An encoder reads the turns of a lifting screw that comes up through a worm gearbox. This part carries the encoder above the gearbox. Heights are from the gearbox's top face, diameters about the screw's axis.

- Gearbox: four M6 threads on a 75 mm circle.
- Clutch nut: 44 mm across, turns with the screw and stands 16 mm high.
- Screw end: 8 mm across, up to a height of 75 mm.
- Encoder: 42 mm body with three M3 threads on a 32 mm circle in its foot. Its clamp hub is 30 mm long and should hold at least 20 mm of the screw's end.
- Load: the encoder's 0.15 kg. The screw turns at 3 rpm.
- Dusty workshop air, up to 30 °C.

We need 40 a year.

With only 0.15 kg to carry, shape matters here and strength does not. Everything is round about one axis, so I turn the stool from aluminium 6061, drill it and paint it.

It is 50 mm high. That leaves 75 − 50 = 25 mm of the screw's end in the encoder's hub. Inside, a 48 mm bore clears the turning clutch nut by 2 mm all round. A 5 mm top with a 20 mm hole carries the encoder. Its three M3 screws go in from below, so the encoder is fitted on the bench before the stool goes on the gearbox.

The foot is a 90 mm flange, 6 mm thick. Above it the body is 62 mm across, which leaves 1.5 mm beside the 10 mm heads of the M6 screws and a wall of 7 mm. The M6 holes are 6.6 mm wide, so the stool can settle to the shaft by 0.3 mm before it is tightened.

The part in build123d (millimetres):

```python
"""Encoder stool. z = 0 is the gearbox's bottom face; its top face, on which the stool stands, is at z = 82."""

import math
from typing import NamedTuple
from build123d import *

Z = Vector(0, 0, 1)
HERE = Location()
FLIP = Rot(0, 180, 0)
CUT = Mode.SUBTRACT
WORM_BOX_H = 82
STOOL_H = 50
PITCH = {3: 0.5, 4: 0.7, 5: 0.8, 6: 1, 8: 1.25, 10: 1.5, 12: 1.75, 16: 2}
CLEAR = {3: 3.4, 4: 4.5, 5: 5.5, 6: 6.6, 8: 9, 10: 11, 12: 13.5, 16: 17.5}
CAP = {3: (5.5, 2.5), 4: (7, 3), 5: (8.5, 4), 6: (10, 5), 8: (13, 6), 10: (16, 8), 12: (18, 10), 16: (24, 14)}


def along(at, way):
    return Plane(origin=at, z_dir=way).location


def circle_of(d, count, z=0, start=0):
    turns = [math.radians(start + 360 * k / count) for k in range(count)]
    return [(d / 2 * math.cos(t), d / 2 * math.sin(t), z) for t in turns]


def outline(*corners):
    """A polygon; a third number rounds that corner."""
    with BuildSketch() as sketch:
        Polygon(*[c[:2] for c in corners], align=None)
        for c in corners:
            if len(c) > 2:
                fillet(sketch.vertices().sort_by_distance((c[0], c[1], 0))[0], c[2])
    return sketch.sketch


def turned(*profile, mode=Mode.ADD, frame=HERE):
    """Revolves corners (radius, z) about the frame's z."""
    revolve(outline(*profile).moved(frame * Plane.XZ.location), frame.z_axis, mode=mode)


def stepped(start, *steps, mode=Mode.ADD, frame=HERE, lead=0):
    """A shaft or bore along z from start, in steps of (diameter, end); a third number chamfers that shoulder, and lead both ends."""
    out, first, (last, end) = 1 if mode == CUT else -1, steps[0][0], steps[-1]
    wall = [(first / 2 + out * lead, start), (first / 2, start + lead)]
    for (d, z, *edge), (following, *_) in zip(steps, steps[1:]):
        r, then, c = d / 2, following / 2, sum(edge)
        wall += [(r, z - c), (r + out * c, z), (then, z)] if (then - r) * out > 0 else [(r, z), (then + out * c, z), (then, z + c)]
    wall += [(last / 2, end - lead), (last / 2 + out * lead, end)]
    turned((0, start), *dict.fromkeys(wall), (0, end), mode=mode, frame=frame)


def bored(start, *steps, frame=HERE, lead=0):
    stepped(start, *steps, mode=CUT, frame=frame, lead=lead)


class Screws(NamedTuple):
    """A pattern of screws: where their heads bear, the way they point, and the thickness that they clamp."""
    standard: str
    d: int
    length: float
    grip: float
    way: Vector
    at: list

    def places(self, *frames):
        return [frame * along(p, -self.way) for frame in frames or [HERE] for p in self.at]

    def nuts(self, *frames):
        return [p * Pos(0, 0, -self.grip) * FLIP for p in self.places(*frames)]

    def threads(self, *frames):
        ends = [[tuple((p * Pos(0, 0, -z)).position) for z in (self.grip, self.length + 2)] for p in self.places(*frames)]
        return [{"male": False, "d": self.d, "pitch": PITCH[self.d], "from": a, "to": b} for a, b in ends]


def clearance(screws, *frames, sink=0):
    """Clearance holes for a pattern, with the heads sunk by sink."""
    with Locations(*screws.places(*frames)):
        Cylinder(CLEAR[screws.d] / 2, screws.grip, align=(Align.CENTER, Align.CENTER, Align.MAX), mode=CUT)
        if screws.standard == "ISO10642":
            with Locations((0, 0, sink)):
                Cone(screws.d / 2, 1.12 * screws.d + sink, 0.62 * screws.d + sink, align=(Align.CENTER, Align.CENTER, Align.MAX), mode=CUT)
        elif sink:
            Cylinder(CAP[screws.d][0] / 2 + 1, sink, align=(Align.CENTER, Align.CENTER, Align.MIN), mode=CUT)


STOOL_SCREWS = Screws("ISO4762", 6, 16, 6, -Z, circle_of(75, 4, WORM_BOX_H + 6, 45))
ENCODER_SCREWS = Screws("ISO4762", 3, 10, 5, Z, circle_of(32, 3, WORM_BOX_H + STOOL_H - 5))

with BuildPart() as part:
    stepped(WORM_BOX_H, (90, WORM_BOX_H + STOOL_SCREWS.grip), (62, WORM_BOX_H + STOOL_H), lead=1)
    bored(WORM_BOX_H, (48, WORM_BOX_H + STOOL_H - ENCODER_SCREWS.grip), (20, WORM_BOX_H + STOOL_H))
    clearance(STOOL_SCREWS)
    clearance(ENCODER_SCREWS)

result = part.part
```
